A pair of side plates carries the nose wheel of a drone, 120 plates a year. Each bolts flat against the side of an aluminium crown block, 22 mm from the wheel's centre plane, with two M4 screws that stand 13 mm apart across the leg and 65 mm above the axle. The block's top is 71 mm above the axle. An M8 bolt through both plates is the axle. The tyre is 110 mm across and 32 mm wide, and spacers keep the wheel hub clear of the plates. In a hard landing the axle takes 1,900 N upward while the leg leans 24°, which puts about 390 N across each plate. Schools will bend these now and then and want cheap spares.

A flat plate is the cheapest spare there is: 3.04 mm 6061 sheet, laser-cut, with only the axle hole reamed afterwards, to 8.1 mm.

The plate widens upward because the bending does. It is 20 mm wide near the axle and 26 mm at the top. At the screw holes the moment is 390 × 65 = 25 N m. Across the metal left beside two 4.5 mm holes that gives about 125 MPa, with the compression along the leg included, well below the 276 MPa yield of 6061-T6.

The top ends level with the block, at 71 mm, so the plate is backed over the block's full height. The lower end is rounded and reaches 10 mm below the axle. The plate stands 6 mm clear of the tyre's side.

The part in CadQuery (millimetres):

```python
"""Fork plate."""

import cadquery as cq

SHEET = 3.04  # stock aluminium sheet for the small fittings
CLEAR = {3: 3.4, 4: 4.5, 5: 5.5, 6: 6.6, 8: 9}
CROWN = (59, 71)
FORK_SCREW = 6.5

screws = [(way * FORK_SCREW, sum(CROWN) / 2) for way in (-1, 1)]

result = (
    cq.Workplane("XY")
    .polyline([(-10, -10), (10, -10), (13, CROWN[1]), (-13, CROWN[1])])
    .close()
    .extrude(SHEET / 2, both=True)
    .edges("|Z and <Y")
    .fillet(9)
    .edges("|Z and >Y")
    .fillet(2)
    .faces(">Z")
    .workplane(origin=(0, 0, 0))
    .hole(8.1)
    .pushPoints(screws)
    .hole(CLEAR[4])
)
```
